At the foot of a wagon's pull handle, a 20 mm round steel tube with a 1.5 mm wall, we need a proper bearing for the pivot bolt; thin tube walls alone would wear oval.

The bolt is M8, with a plain shank where the bearing runs. It crosses a clevis with 33 mm between its ears, and its nylon-insert lock nut is set with 0.3 mm of play, not tightened against them. On each side of the handle tube sits a moulded cheek with a 12.5 mm hole, and the two cheeks measure 32 mm over their outer faces. The bearing should locate the cheeks as well. The handle must swing freely at all times, through about 135 degrees.

Pull is up to 400 N, with grit and rain about. One per wagon, 30,000 a year.

A single cross tube through the handle's foot can be bearing and locator at once. I use S235 tube, 12 mm outside with a 1.8 mm wall: the outside fits the cheeks' 12.5 mm holes, and the 8.4 mm bore turns on the M8 shank with 0.4 mm of play, so some grit does not seize it.

It is 32 mm long, level with the cheeks' outer faces and 1 mm less than the gap between the ears, so the handle swings free as long as the nut keeps its play; tightened, it would draw the ears in and clamp the bush. The full length bears on the bolt: 400 N over 8 x 32 mm is only 1.6 MPa, against the edges of two 1.5 mm walls without it.

The tube is sawn square and welded into the handle, so all turning happens on the bolt and none in the thin tube.

The model, in CadQuery:

```python
"""Handle bush."""

import cadquery as cq

CHEEK_OUT = 16
BUSH_D = 12
BUSH_T = 1.8

outside = BUSH_D
wall = BUSH_T
length = 2 * CHEEK_OUT

result = (
    cq.Workplane("YZ")
    .circle(outside / 2)
    .circle(outside / 2 - wall)
    .extrude(length / 2, both=True)
)
```
